- Takes the torque of three planets to the output shaft of a gearbox. Datum: the rear face of the output bearing's inner ring; distances run towards the planets.
- Bearing: inner ring 11.5 mm outside; outer ring and seal must not be touched. The carrier stands 0.1 off when the shaft is centred in its end play.
- Shaft: 8 h6, steel, with a flat 3 mm from the axis, ending at 5.2.
- Three hardened pins, 3 m6 × 10, on 8.25 mm radius, 120 degrees apart. The planets, 6 wide, start at 5.5.
- A sun gear, 10 mm in diameter, also starts at 5.5 and turns faster.
- Ring gear teeth all round, 23.3 mm inside.
- Loads: 0.71 N m, or 29 N on each pin; 50 N pull along the shaft, which nothing else holds.
- Greased; 50,000 a year.

The pull along the shaft decides the bore. At 7.97 H7 on 8 h6 it is 0.006 to 0.030 mm tight, so even the loosest pair grips. The flat in the bore takes the torque.

The blank is pressed and sintered steel: a plain disc with a low hub, which comes out of the die in one direction. The D-shaped bore is then broached and the pin holes are reamed, because sintering alone doesn't hold those fits.

The hub is 11 mm at its face and 0.8 high. It touches only the inner ring and holds the disc off the seal and outer ring.

The disc is 4.5 thick, which grips each 3 mm pin over one and a half diameters and leaves 5.5 mm standing out for the planet. At 22.6 mm in diameter it clears the ring's teeth by 0.35 and keeps 1.5 mm of wall outside the pins. The 2.99 mm holes go through and have a lead-in on the planet side.

The model, in CadQuery:

```python
"""Output carrier. z = 0 is the hub's face, 0.1 beyond the brief's datum; z runs towards the planets."""

import math
import cadquery as cq

SHAFT_D = 8
FLAT_ACROSS = 7
MODULE = 0.5
SUN_TEETH, PLANET_TEETH, PLANETS = 18, 15, 3
ORBIT_R = MODULE * (SUN_TEETH + PLANET_TEETH) / 2
BORE_LEAD = 0.2
PIN_D = 3
PIN_HOLE = 2.99
CARRIER_D, CARRIER_T, CARRIER_BORE, HUB_D, HUB_L = 22.6, 4.5, 7.97, 11, 0.8  # the bore's grip alone holds the shaft against a pull


def d_hole(d, flat):
    half = math.sqrt((d / 2) ** 2 - flat**2)
    return (
        cq.Workplane("XY")
        .moveTo(flat, -half)
        .lineTo(flat, half)
        .threePointArc((-d / 2, 0), (flat, -half))
        .close()
    )


def carrier_hole():
    return d_hole(CARRIER_BORE, FLAT_ACROSS - SHAFT_D / 2)


def carrier_blank():
    return (
        cq.Workplane("XZ")
        .polyline([
            (0, 0),
            (HUB_D / 2, 0),
            (HUB_D / 2 + HUB_L * math.tan(math.radians(10)), HUB_L),  # bears on the inner ring only
            (CARRIER_D / 2, HUB_L),
            (CARRIER_D / 2, HUB_L + CARRIER_T),
            (0, HUB_L + CARRIER_T),
        ])
        .close()
        .revolve(360, (0, 0), (0, 1))
    )


carrier = (
    carrier_blank()
    .cut(carrier_hole().extrude(HUB_L + CARRIER_T))
    .faces(">Z")
    .workplane(origin=(0, 0, 0))
    .polarArray(ORBIT_R, 0, 360, PLANETS)
    .cskHole(PIN_HOLE, PIN_D + 2 * BORE_LEAD, 90)
)

result = carrier
```
